A 45 g camera must look 25° down from the curved front shoulder of a field robot's plastic cover, and this seat, one a year, fits between them. The shoulder is a cylinder of 85 mm radius with its axis level and across the robot, ending 60° forward of the vertical in a flat; the camera's seat is a plane 89 mm from that axis, and the camera's foot has two 3.2 mm holes, 34 mm apart across the robot, 44 mm down the plane from the point nearest the axis. Two 2.9 mm tapping screws come from inside the cover, pointing straight out from the axis 45° forward of the vertical and 10 mm either side of the middle. It works in sun, rain and vibration.

The upper face is flat and the lower one has to match a curve, so the piece is a wedge that no stock section offers. For a single one I print it in PETG, which stands damp and holds tapping screws. It is printed upside down: the camera's face lies on the bed and comes out flat, and the curved face builds up without supports.

The seat is 68 x 60 mm with 8 mm corners. Where plane and cylinder come closest it is 4 mm thick, and it grows to about 23 mm at the front edge, so the tilt is built in and can't slip.

All four screw holes are 2.3 mm pilots. Under the camera's foot there is 16 mm of plastic for holes 8 mm deep. The two from the cover also go 8 mm in and end about 1 mm below the seat, so they don't break through. A 1 mm chamfer runs round the upper edge.

The model, in build123d:

```python
"""Camera saddle. The origin is the middle of the seat, 20 mm down the plane from the point nearest the shoulder's axis;
x runs forward down the seat and z out of it, toward the camera. The hood is the robot's cover, and its brow the shoulder."""

import functools
import math
from build123d import *

HULL_W = 320
HOOD_L, HOOD_Z, SKIRT_Z, ROOF_Z = 662, 244, 333, 494
SKIRT_DRAFT = 1.5  # the skirt leans in to leave its tool
SKIRT_CORNER, SKIRT_EDGE, LEDGE_R = 16, 11, 5
DOME_L, DOME_W, DOME_END, DOME_SIDE, DOME_BROW, DOME_EDGE = 608, 280, 30, 14, 85, 45
PILOT = 2.3  # for 2.9 mm tapping screws
SADDLE_AT, SADDLE_TILT, SADDLE_L, SADDLE_W = (218, 0, 481), 25, 68, 60
SADDLE_SCREW_ANGLE, SADDLE_SCREW_Y = 45, 10  # on the hood's brow
CAMERA_SCREW = (24, 17)


def cos(degrees):
    return math.cos(math.radians(degrees))


def tan(degrees):
    return math.tan(math.radians(degrees))


BROW = Pos(DOME_L / 2 - (ROOF_Z - SKIRT_Z) * tan(DOME_END) - DOME_BROW * tan((90 - DOME_END) / 2), 0, ROOF_Z - DOME_BROW)
SADDLE = Pos(SADDLE_AT) * Rot(0, SADDLE_TILT, 0)
SADDLE_SCREWS = [BROW * Rot(0, SADDLE_SCREW_ANGLE, 0) * Pos(0, y, DOME_BROW) for y in (-SADDLE_SCREW_Y, SADDLE_SCREW_Y)]


@functools.cache
def hood_body(inset):
    """The hood as a solid, that far inside its outer face."""
    def trapezium(base, lean):
        low, high = SKIRT_Z - 20, ROOF_Z - inset
        wide, narrow = (base / 2 - inset / cos(lean) - (z - SKIRT_Z) * tan(lean) for z in (low, high))
        return (-wide, low), (wide, low), (narrow, high), (-narrow, high)

    with BuildPart() as dome:
        with BuildSketch(Plane.XZ) as side:
            Polygon(*trapezium(DOME_L, DOME_END), align=None)
            fillet(side.vertices().group_by(Axis.Y)[-1], DOME_BROW - inset)
        extrude(amount=DOME_W, both=True)
        with BuildSketch(Plane.YZ):
            Polygon(*trapezium(DOME_W, DOME_SIDE), align=None)
        extrude(amount=DOME_L, both=True, mode=Mode.INTERSECT)
        fillet([e for e in dome.edges() if abs(e.center().Y) > 1 and e.center().Z > SKIRT_Z], DOME_EDGE - inset)
        split(bisect_by=Plane.XY.offset(SKIRT_Z - inset))
    with BuildPart() as body:
        with BuildSketch(Plane.XY.offset(HOOD_Z)):
            RectangleRounded(HOOD_L - 2 * inset, HULL_W - 2 * inset, SKIRT_CORNER - inset)
        extrude(amount=SKIRT_Z - inset - HOOD_Z, taper=SKIRT_DRAFT)
        fillet(body.edges().group_by(Axis.Z)[-1], SKIRT_EDGE - inset)
        add(dome.part)
        ledge = body.faces().filter_by(Plane.XY).sort_by(Axis.Z)[1]
        fillet(ledge.inner_wires()[0].edges(), LEDGE_R + inset)
    return body.part


with BuildPart() as saddle:
    with BuildSketch():
        RectangleRounded(SADDLE_L, SADDLE_W, 8)
    extrude(amount=-30)
    chamfer(saddle.edges().group_by(Axis.Z)[-1], 1)
    with Locations(SADDLE.inverse()):
        add(hood_body(0), mode=Mode.SUBTRACT)  # fits the hood's brow
    with Locations(*[(CAMERA_SCREW[0], s * CAMERA_SCREW[1]) for s in (-1, 1)]):
        Hole(PILOT / 2, 8)
    with Locations(*[SADDLE.inverse() * screw for screw in SADDLE_SCREWS]):
        Cylinder(PILOT / 2, 16, mode=Mode.SUBTRACT)

result = saddle.part
```
